Two small gearmotors stand side by side in a robot's wrist, and each drives its own 36-tooth wheel of module 1, 28 mm from the motor's axis; both wheels turn on one common axis, one behind the other. Measured from the gearboxes' face, the wheels lie at 16.05 to 24.05 mm and 25.35 to 33.35 mm, and both gearbox shafts are 10 mm across and 32 mm long, with a 3 mm key from 12 to 31 mm. The harder-worked gear sees 7.8 N m at its peak, reversing, in grease. Ideally one piece serves both places, 600 a year.

For 28 mm between centres the gear needs 56 − 36 = 20 teeth. The two wheels lie in neighbouring planes, so I make the piece half teeth, half hub, each 9 mm long. Fitted one way round it meets the far wheel, and turned over it meets the near one. The teeth overlap the 8 mm wheels by half a millimetre on each side.

The hub has to pass the other motor's wheel, whose tip reaches 19 mm of the 28. That leaves 9 mm, so the hub's radius is 8.5 mm. An M3 set screw fits in its 3.5 mm wall.

At peak the teeth carry 7.8 / 0.010 = 780 N. I use 16MnCr5, turned, keyed, hobbed and case-hardened, with the bore ground last. At the keyway's corners 2.2 mm is left below the tooth roots.

CAD program (FreeCAD, mm):

```python
"""Wrist pinion. z = 0 is the hub's free end, and the teeth lie toward +z.

For the far wheel that end stands 15.85 from the gearboxes' face; for the near wheel the piece is turned over, and it stands at 33.55.
"""

import math
import FreeCAD as App
import Part
from FreeCAD import Vector

X = Vector(1, 0, 0)
Z = Vector(0, 0, 1)
KEYWAY = (3, 6.4)  # DIN 6885: width, depth from the axis


def polar(radius, angle, z=0):
    return Vector(radius * math.cos(angle), radius * math.sin(angle), z)


def involute(module, teeth, backlash):
    """One flank from root to tip, as (radius, angle from the tooth's middle); 20 degree pressure angle."""
    pitch, pressure = module * teeth / 2, math.radians(20)
    base, root, tip = pitch * math.cos(pressure), pitch - 1.25 * module, pitch + module
    half = (math.pi * module / 2 - backlash) / (2 * pitch) + math.tan(pressure) - pressure
    low = max(base, root)
    flank = []
    for t in (0, 0.25, 0.6, 1):
        r = low + (tip - low) * t
        a = math.acos(min(1, base / r))
        flank.append((r, half - math.tan(a) + a))
    return flank if low == root else [(root, flank[0][1])] + flank


def spur_outline(module, teeth, backlash, z):
    flank = involute(module, teeth, backlash)
    tooth = [(r, -a) for r, a in flank] + flank[::-1]
    points = [polar(r, a + math.tau * k / teeth, z) for k in range(teeth) for r, a in tooth]
    return Part.Face(Part.makePolygon(points + points[:1]))


def broken(profile, size=0.5):
    """A turned profile (radius, place along the axis), with a lead-in chamfer on each square outside corner."""
    points, out = [Vector(x, y, 0) for x, y in profile], []
    sense = sum(a.cross(b).z for a, b in zip(points, points[1:] + points[:1]))
    for before, here, after in zip(points[-1:] + points[:-1], points, points[1:] + points[:1]):
        a, b = before - here, after - here
        square = here.x > 0 and abs(a.dot(b)) < 1e-6 and b.cross(a).z * sense > 0
        cut = min(size, a.Length * 0.3, b.Length * 0.3)
        out += [here + a * (cut / a.Length), here + b * (cut / b.Length)] if square else [here]
    return [(round(p.x, 4), round(p.y, 4)) for p in out]


def turned(profile):
    """A profile (radius, height) revolved about the z axis."""
    points = [Vector(r, 0, z) for r, z in profile]
    return Part.Face(Part.makePolygon(points + points[:1])).revolve(Vector(0, 0, 0), Z, 360)


def keyway(start, end):
    width, depth = KEYWAY
    return Part.makeBox(depth, width, end - start, Vector(0, -width / 2, start))


def tooth_gaps(module, teeth, backlash, start, end):
    disc = Part.makeCylinder(module * (teeth + 4) / 2, end - start, Vector(0, 0, start))
    return disc.cut(spur_outline(module, teeth, backlash, start).extrude(Z * (end - start)))


SPUR_MODULE = 1
SPUR_PINION = 20
SPUR_BACKLASH = 0.01
WRIST_PINION_PROFILE = broken([(5, 0), (8.5, 0), (8.5, 9), (10.95, 9), (10.95, 18), (5, 18)], 0.3)


def make_wrist_pinion():
    part = turned(WRIST_PINION_PROFILE)
    # The seam of the turned faces lies in a tooth gap
    part.rotate(Vector(0, 0, 0), Z, 180 / SPUR_PINION)
    part = part.cut(tooth_gaps(SPUR_MODULE, SPUR_PINION, SPUR_BACKLASH, 9, 18))
    part = part.cut(keyway(0, 18))
    # M3 set screw, from outside the hub into the bore
    return part.cut(Part.makeCylinder(3 / 2, 5.5, Vector(-9.5, 0, 4.5), X))


result = make_wrist_pinion()
Part.show(result)
```
